An electronics cabinet on a fire robot has a removable lid. It needs a frame round its open side for the lid to seal on.

- Cabinet: 272 by 350 mm outside, 3 mm sheet of aluminium 5052; the frame stays on its edges for good.
- Lid: 3 mm sheet, on a rubber gasket that is 2.5 thick and is squeezed to 2.
- Lid screws: M5 x 12.
- A mounting plate of 228 by 306 with all the boards must pass through the opening.
- Sealing: IP65 under hose water, also after the lid has been off many times.
- The frame may stand up to 20 mm out from the cabinet.
- Build rate: 25 a year.

Thin sheet can neither hold threads nor stay flat under a gasket, so the frame is a 15 mm plate of 5052, which welds to the cabinet. It is laser-cut to the cabinet's outline with a band 20 mm wide. The opening of 232 by 310 passes the mounting plate with 2 mm all round.

Twenty-two M5 threads run along the middle of the band, 50.4 mm apart on the short sides and 55 on the long ones. This close spacing keeps a 3 mm lid from bowing between screws.

The threads are blind, so water that follows a screw cannot get inside. They are 9 mm deep. A 12 mm screw, less lid and squeezed gasket, enters 7 mm and never reaches the end. With the drill's point the holes go 12.7 mm deep, which leaves 2.3 mm of metal and sets the plate's thickness.

The part in CadQuery (millimetres):

```python
"""Cabinet rim. Its threads are blind, so that no water follows them in."""

import cadquery as cq

PITCH = {3: 0.5, 4: 0.7, 5: 0.8, 6: 1, 8: 1.25, 10: 1.5, 12: 1.75, 16: 2, 20: 2.5}
CABINET_X = (-450, -178)
CABINET_Z = (667, 1017)
CABINET_RIM_T = 15
CABINET_RIM_W = 20
LID_GRID = (6, 7)
LID_THREAD = (5, 9)


def tapped_hole(d, depth):
    """A blind thread with three pitches of core hole under it."""
    core = d - PITCH[d]
    core_depth = depth + 3 * PITCH[d]
    return (
        cq.Workplane("XZ")
        .polyline([
            (0, 0),
            (d / 2, 0),
            (d / 2, -depth),
            (core / 2, -depth),
            (core / 2, -core_depth),
            (0, -core_depth - 0.3 * core),
        ])
        .close()
        .revolve(360, (0, 0), (0, 1))
    )


LID_SCREWS = [(CABINET_X[0] + 10 + i * (CABINET_X[1] - CABINET_X[0] - 20) / (LID_GRID[0] - 1), CABINET_Z[0] + 10 + k * (CABINET_Z[1] - CABINET_Z[0] - 20) / (LID_GRID[1] - 1))
              for i in range(LID_GRID[0]) for k in range(LID_GRID[1]) if i in (0, LID_GRID[0] - 1) or k in (0, LID_GRID[1] - 1)]


def cabinet_plate(t, inset, r):
    """A plate with rounded corners, smaller than the cabinet by inset on each side."""
    return (
        cq.Workplane("XZ", origin=(sum(CABINET_X) / 2, 0, sum(CABINET_Z) / 2))
        .rect(CABINET_X[1] - CABINET_X[0] - 2 * inset, CABINET_Z[1] - CABINET_Z[0] - 2 * inset)
        .extrude(t)
        .edges("|Y")
        .fillet(r)
    )


thread = tapped_hole(*LID_THREAD).val()
rim_threads = (
    cq.Workplane("XZ", origin=(0, -CABINET_RIM_T, 0))
    .pushPoints(LID_SCREWS)
    .eachpoint(lambda loc: thread.moved(loc), True)
)

rim = (
    cabinet_plate(CABINET_RIM_T, 0, 3)
    .cut(cabinet_plate(CABINET_RIM_T, CABINET_RIM_W, 6))
    .cut(rim_threads)
)

result = rim
```
